In a robot's wrist, one crossed roller bearing carries the output flange. Its inner ring has to be held hard against the flange's shoulder, although ring widths vary a little. Design the part that does this.

Zero is the inner ring's free face. The ring is 30 mm in the bore, and its face reaches out to 41.6 mm; the outer ring starts at 42.6 mm and turns relative to it. The flange's hub, of 7075 aluminium, comes through the ring and ends 2.8 mm beyond zero. Over that length it has an M24 × 0.75 thread. A gear cup is then screwed to the hub's end, with its floor 4.5 mm from zero.

The joint tilts the bearing with up to 28 N m. The flange's shoulder touches the ring between 30 and 40 mm, and that seat must never open. Grease all round, no access after assembly. 600 a year.

A tilt of 28 N m lifts the seat's outer edge first. From 30 to 40 mm the seat has an area of 550 mm² and a section modulus of 4300 mm³, so it needs 28 000 × 550 / 4300 = 3.6 kN to stay shut. The part is tightened to 5 kN. The hub already has a thread, so the part becomes a ring nut. It follows the bearing's true width, which a fixed spacer could not.

It is 40 mm across, the same as the shoulder on the other side, so the inner ring is squeezed between equal faces. It also stays clear of the outer ring. At 2.8 mm thick it ends level with the hub, and the gear cup seats on the hub alone.

The short thread is loaded lightly: 5 kN over about 105 mm² in shear make 48 MPa. 7075 bears that with ease and matches the strength of a hard aluminium hub. The disc's bending is the harder load. The ring pushes up to 5.5 mm outside the thread, which makes a moment of 5000 × 5.5 / 2π = 4.4 N m in the disc's section. Beside a pin hole, 5.5 × 2.8 mm of 7075 give way at 500 × 5.5 × 2.8² / 4 = 5.4 N m. As the disc dishes it bears nearer the ring's bore, which eases this, but it should not be tightened further.

Four 2.5 mm holes on a 32 mm circle take a pin driver, as there is no height for a hexagon. At a friction of 0.15 in thread and face, 5 kN take 5 × (0.12 + 2.04 + 2.63) = 24 N m. Threadlocker secures it. The disc is turned and threaded from bar, then drilled.

The part in build123d (millimetres):

```python
"""Small thrust disc. The brief's zero, the inner ring's free face, lies at z = 38; the disc reaches down from it to z = 35.2, toward the gear cup."""

import math
from collections import namedtuple
from types import SimpleNamespace
from build123d import *

UP, DOWN, HEAD, FOOT, FAR, NEAR = (Vector(v) for v in ((0, 0, 1), (0, 0, -1), (1, 0, 0), (-1, 0, 0), (0, 1, 0), (0, -1, 0)))
LEAD_IN = 0.4
SHIM_T = 0.2
HALL_BOARD = 2.5
RELIEF_W = 1.3
DRAW_COLLAR = 5
DRAW_GAP = 0.3
BOARD_T = 1.6
LONG_POST = 25
SHORT_POST = 10
SEAT_T = 4


def joint_sizes(**given):
    """A joint's sizes. z runs from the axis of the side port toward the output, x out of the port."""
    j = SimpleNamespace(**given)
    j.nose = j.seam - 1.3
    j.throat = j.spigot - 6
    j.clamp_top = j.seam - 2 - j.m
    j.roller_top = j.clamp_top - j.m
    j.roller_low = j.roller_top - j.roller_w
    j.cup_face = j.roller_low - j.m
    j.spline_top = j.cup_face - j.cup_depth
    j.bulkhead = j.spline_top - j.spline_w
    j.front_top = j.bulkhead - j.seal_w - 1
    j.rotor_top = j.front_top - j.ball_w - 2.5
    j.stack_top = j.rotor_top - 2
    j.rotor_low = j.stack_top - j.stack - 2
    j.rear_top = j.rotor_low - 1.5
    j.case_end = j.stack_top - j.stack - j.coil - HALL_BOARD - 2.3
    j.brake_top = j.case_end - SEAT_T
    j.brake_low = j.brake_top - j.brake_l
    j.shaft_end = j.brake_low - 5
    j.tube_end = j.shaft_end - 5
    j.board_top = j.brake_top - LONG_POST
    j.post_end = j.board_top - BOARD_T - SHORT_POST
    j.hub_d = j.ball_d - 1
    j.nose_d = j.ball_d - 3
    j.hub_face = j.cup_face + SHIM_T
    j.journal_end = j.roller_low + (DRAW_COLLAR + DRAW_GAP if j.bolted else 0.2 + RELIEF_W)
    j.well_floor = j.roller_low + 12
    j.spring_seat = j.rear_top - j.ball_w - j.spring_h
    j.shaft_nose = j.spline_top + 3.4
    j.groove_w = j.clip_t + 0.1
    j.peg_x = 3 * j.harness + 8.3
    return j


SMALL = joint_sizes(
    name="Small", d=77, seam=56, port=50, port_d=74, cap_d=83, cap_rim=-44, back=-66, cap_edge=7, trim_d=0, post_pcd=56, clock=0,
    # the inside of the joint
    wall=4, tail=-48, tail_bore=71.6, room_d=60, room_z=-2, spigot=56, socket=10, pocket=42, well=28, m=3, screws=6, radial_l=8,
    case_d=62, flange_d=73.8, clamp_pcd=68, ledge_top=43, ledge_low=30, clamp_l=16, motor_case_d=61.5,
    roller_d=30, roller_od=55, roller_w=10, roller_pitch=42.1, neck=40, lip_od=50, hub_m=24, bolted=False, roller_grams=(71, 49),
    gear=14, spline_d=50, spline_w=6, spline_pcd=44, spline_l=10, cup_d=35.6, cup_depth=19, boss_d=23, boss_t=3, boss_bore=11, boss_pcd=17, boss_l=12,
    spline_screws=6, gear_grams=(45, 18, 22), rated=7.8, peak=28, groove_d=13.4, clip_t=1, clip_b=2.1, clip_lug=3.5, clip_grams=0.7, shim_grams=0.4,
    ball="6803", ball_d=17, ball_od=26, ball_w=5, ball_split=19.9, seal_od=24, seal_w=3, tube_d=10, tube_bore=8,
    spring_bore=21.4, spring_t=0.3, spring_h=1.4, spring_free=3.2, spring_n=40, spring_grams=0.4,
    stator_d=50, stack=8, coil=4, rim=1.6, gap_d=35, rotor_bore=26, motor_nm=0.25, rpm=5000, amps=3, motor_grams=(40, 45, 32),
    brake_d=40, brake_l=12, brake_pcd=35.5, brake_m=2, brake_screw=16, brake_nm=0.3, brake_grams=(70, 10),
    lead_r=22, lead_hole=4, ring_d=28, board_d=68, board_hole=13, plug_r=26, plug_angle=30, harness=3.5, bus_pins=1, bus_amps=10, bridge_caps=(), peg_y=(0,), link_at=None)
Drilling = namedtuple("Drilling", "at along d depth thread thread_depth pitch sink ream counter", defaults=(0, 0, 0, 0, 0, None))


def polar(r, angle, z=0):
    return Vector(r * math.cos(math.radians(angle)), r * math.sin(math.radians(angle)), z)


def circle_of(pcd, count, z=0, start=0):
    return [polar(pcd / 2, start + 360 * k / count, z) for k in range(count)]


def drilled(points, along, d, depth, ream=False):
    return [Drilling(Vector(p), Vector(along), d, depth, ream=ream) for p in points]


def drill(holes):
    """Cuts the holes, with their drill points, from the part being built."""
    cutters = []
    for h in holes:
        r = h.d / 2
        mouth = [(r, -0.5)]
        if h.thread:
            entry = [(h.sink / 2 + 0.5, -0.5), (h.thread / 2, (h.sink - h.thread) / 2)] if h.sink else [(h.thread / 2, -0.5)]
            mouth = [*entry, (h.thread / 2, h.thread_depth), (r, h.thread_depth)]
        elif h.counter:
            mouth = [(h.counter[0] / 2, -0.5), (h.counter[0] / 2, h.counter[1]), (r, h.counter[1] + (h.sink and h.sink / 2 - r))]
        elif h.sink:
            mouth = [(h.sink / 2 + 0.5, -0.5), (r, h.sink / 2 - r)]
        rim = Wire.make_polygon([(x, 0, z) for x, z in [(0, -0.5), *mouth, (r, h.depth), (0, h.depth + 0.6 * r)]])
        cutters.append(Plane(h.at, z_dir=h.along) * Solid.revolve(Face(rim), 360, Axis.Z))
    add(cutters, mode=Mode.SUBTRACT)


def stepped(start, outside, inside=(), edge=LEAD_IN):
    """Half section of a turned piece from z = start upward; outside and inside are steps (diameter, up to z). Outer corners get a lead-in."""
    def side(steps):
        lows = [start] + [z for _, z in steps]
        return [Vector(d / 2, z) for (d, high), low in zip(steps, lows) for z in (low, high)]
    ring = side(outside) + side(inside or [(0, outside[-1][1])])[::-1]
    points = []
    for a, b, c in zip(ring[-1:] + ring[:-1], ring, ring[1:] + ring[:1]):
        cut = edge if min((a - b).length, (c - b).length) > 2.2 * edge else 0
        points += [b + (a - b).normalized() * cut, b + (c - b).normalized() * cut] if cut and b.X and (b - a).cross(c - b).Z > 0 else [b]
    with BuildSketch(Plane.XZ) as section:
        Polygon(*[(p.X, p.Y) for p in points], align=None)
    return section.sketch


def turned(start, outside, inside=(), holes=(), edge=LEAD_IN):
    with BuildPart() as piece:
        revolve(stepped(start, outside, inside, edge))
        if holes:
            drill(holes)
    return piece.part


def thrust_disc_holes(j):
    """For a pin driver."""
    return drilled(circle_of((j.hub_m + j.neck) / 2, 4, j.roller_low), DOWN, j.m - 0.5, j.m + 0.5)


j = SMALL
bore = None

result = turned(j.hub_face, [(j.neck, j.roller_low)], [(bore or j.hub_m, j.roller_low)], thrust_disc_holes(j), edge=0.2)
```
